- Winds one steel drive band of a robot's elbow and sets its tension, on top of a driving pulley.
- Datum: the pulley's top face and axis. The pulley is Ø122 with an Ø82 bore, and has six M8 threads on Ø102 at 0°, 45°, 135°, 180°, 225° and 315°.
- The band is 22 mm wide, centred 12 mm above the datum, on Ø122. Its steel anchor sits at 97°: a dovetail 23.8 mm high, 33.6 mm wide at radius 56.5 and 45.8 mm at radius 46, which enters from the datum side.
- Take-up: at least 8 mm of band.
- Band pull: 2.3 kN when set, 4.34 kN at worst.
- Free height above the datum: 43 mm, screw heads included. Cables pass up the middle.
- 400 a year.

Tension is set by turning this drum on the pulley and then clamping it. I turn it from 6061-T6 tube, mill slots and dovetail, and hard anodise it against wear.

It is Ø122 and 26 mm high, with a 4 mm spigot of Ø81.85 that centres it while it turns. Six slots, 9 x 17 mm, give the M8 screws at least 8 mm of travel on a 51 mm radius, which is 9.6 mm at the band. Two Ø8 holes take a pin spanner: 2300 N x 0.061 m = 140 N m.

Afterwards friction holds it: 6 x 15 kN x 0.15 x 51 mm = 690 N m, against 4340 x 0.061 = 265 N m. Each screw needs a steel washer, Ø16 x 1.6 mm. Over the 9 mm slot a bare Ø13 head bears on only 26 mm², and 15 kN would press it in with 580 MPa, where 6061-T6 yields at about 276 MPa. The washer bears on 65 mm², which makes 230 MPa. With washers and heads the stack is 26 + 1.6 + 8 = 35.6 mm high, within the 43 mm.

The dovetail has 0.1 mm of play a side and is 24 mm deep. The 2 mm left above it and the pulley's face below shut the anchor in. It lies in the wide gap between the screws at 45° and 135°.

The model, in build123d:

```python
"""Band tensioner."""

import math
from typing import NamedTuple
from build123d import *

DRAFT = 1
LEAD = 0.5  # lead-in chamfer of seats, spigots and shaft ends
PILOT_SLIP = 0.15
UP, DOWN = 1, -1  # the way a mouth or face looks
PITCH = {3: 0.5, 4: 0.7, 5: 0.8, 6: 1, 8: 1.25, 10: 1.5, 12: 1.75}
CLEARANCE = {3: 3.4, 4: 4.5, 5: 5.5, 6: 6.6, 8: 9, 10: 11, 12: 13, 16: 17.5}
SUNK_HEAD = 2.24  # ISO 10642: head over thread diameter


def evenly(count, first=0):
    return [first + 360 * k / count for k in range(count)]


def around(radius, angles, x=0, y=0):
    return [(x + radius * math.cos(math.radians(a)), y + radius * math.sin(math.radians(a))) for a in angles]


def lean(height, angle=DRAFT):
    return height * math.tan(math.radians(angle))


class Holes(NamedTuple):
    """Like holes from one face. kind: tapped, tapped through, through, flat (a counterbore or spot face), reamed or sunk."""

    kind: str
    at: list
    z: float
    way: int
    d: float
    depth: float


PULLEY_D, DRUM_W, PULLEY_BORE, DRUM_SPIGOT = 122, 26, 82, 4
BAND_WRAP = 173
BAND_LANE = 24
BAND_END_ARC = 32
ANCHOR_BACK, ANCHOR_NECK, ANCHOR_FLARE, ANCHOR_CORNER, ANCHOR_PLAY = 46, 56.5, 30, 4.5, 0.1
DRUM_BOLT_R, DRUM_BOLT_ANGLES = 51, [a for a in evenly(8) if a % 180 != 90]
TENSIONER_TRAVEL = 8


def broken(profile):
    """The (r, z) corners of a turned section with a chamfer on each outside corner: LEAD, or the corner's third number."""
    points = [Vector(p[0], p[1]) for p in profile]
    turn = sum(a.cross(b).Z for a, b in zip(points, points[1:] + points[:1]))
    out = []
    for k, here in enumerate(points):
        back, on = (points[k - 1] - here).normalized(), (points[(k + 1) % len(points)] - here).normalized()
        size = profile[k][2] if len(profile[k]) > 2 else LEAD
        outside = on.cross(back).Z * math.copysign(1, turn) > 0.99
        out += [here + back * size, here + on * size] if outside and size and here.X else [here]
    return [(p.X, p.Y) for p in out]


def section(points):
    return Face(Wire.make_polygon([(r, 0, z) for r, z in points]))


def turned(profile):
    return section(broken(profile))


def cutter(points, way):
    """A round hollow of (r, depth) points."""
    return Solid.revolve(section([(0, way), (points[0][0], way), *[(r, -way * t) for r, t in points], (0, -way * points[-1][1])]), 360, Axis.Z)


def sink(points, at, z, way):
    with Locations(*[(x, y, z) for x, y in at]):
        add(cutter(points, way), mode=Mode.SUBTRACT)


def core_depth(holes):
    return holes.depth + 2.5 * PITCH[holes.d]


def hole_points(holes):
    r, depth = holes.d / 2, holes.depth
    if holes.kind == "flat":
        return [(r, 0), (r, depth)]
    if holes.kind == "tapped":
        core = r - PITCH[holes.d] / 2
        return [(r, 0), (r, depth), (core, depth), (core, core_depth(holes))]
    if holes.kind == "reamed":
        return [(r + 0.3, 0), (r, 0.3), (r, depth)]
    if holes.kind == "sunk":
        head, shank = SUNK_HEAD * r, CLEARANCE[holes.d] / 2
        return [(head, 0), (shank, head - shank), (shank, depth + 1)]
    return [(r, 0), (r, depth + 1)]


def drill(*patterns):
    for holes in patterns:
        sink(hole_points(holes), holes.at, holes.z, holes.way)


DRUM_BORE, DRUM_SPIGOT_R = PULLEY_BORE - 8, (PULLEY_BORE - PILOT_SLIP) / 2
BAND_DRUM = [(DRUM_BORE / 2, -DRUM_SPIGOT), (DRUM_SPIGOT_R, -DRUM_SPIGOT), (DRUM_SPIGOT_R, 0), (PULLEY_D / 2, 0, 0.3), (PULLEY_D / 2, DRUM_W), (DRUM_BORE / 2, DRUM_W)]
SPANNER_HOLES, SLOT_CUTTER = Holes("through", around(DRUM_BOLT_R, evenly(2, 22.5)), DRUM_W, UP, 8, DRUM_W), 8


class Pocket(NamedTuple):
    """The dovetail for a band's anchor: its angle on the drum, and the face that it opens to."""

    angle: float
    z: float
    way: int


TENSIONER_POCKET = Pocket(-90 - BAND_WRAP, 0, DOWN)


def dovetail(play):
    """It lies along x, and runs out past the drum."""
    half = PULLEY_D / 2 * math.sin(math.radians(BAND_END_ARC / 2))
    flank = [(ANCHOR_BACK, half + lean(ANCHOR_NECK - ANCHOR_BACK, ANCHOR_FLARE)), (ANCHOR_NECK, half), (PULLEY_D / 2 + 7, half)]
    with BuildSketch() as outline:
        Polygon(*[(x, -y) for x, y in flank], *flank[::-1], align=None)
        fillet([v for v in outline.vertices() if round(v.X, 1) != ANCHOR_NECK], ANCHOR_CORNER)
        fillet([v for v in outline.vertices() if round(v.X, 1) == ANCHOR_NECK], 5.5)
        if play:
            offset(amount=play)
    return outline.sketch


def pocket_mouth(pocket, z=0):
    return Pos(0, 0, z) * Rot(0, 0, pocket.angle) * dovetail(ANCHOR_PLAY)


def drum_piece(profile, pocket, *patterns):
    with BuildPart() as part:
        revolve(turned(profile), Axis.Z)
        drill(*patterns)
        extrude(pocket_mouth(pocket, pocket.z), BAND_LANE, dir=(0, 0, -pocket.way), mode=Mode.SUBTRACT)
    return part.part


with BuildPart() as part:
    add(drum_piece(BAND_DRUM, TENSIONER_POCKET, SPANNER_HOLES))
    with BuildSketch() as slots, Locations(*[Rot(0, 0, angle) * Pos(DRUM_BOLT_R, 0) for angle in DRUM_BOLT_ANGLES]):
        RectangleRounded(CLEARANCE[8], CLEARANCE[8] + TENSIONER_TRAVEL, SLOT_CUTTER / 2)
    extrude(slots.sketch, DRUM_W, mode=Mode.SUBTRACT)

result = part.part
```
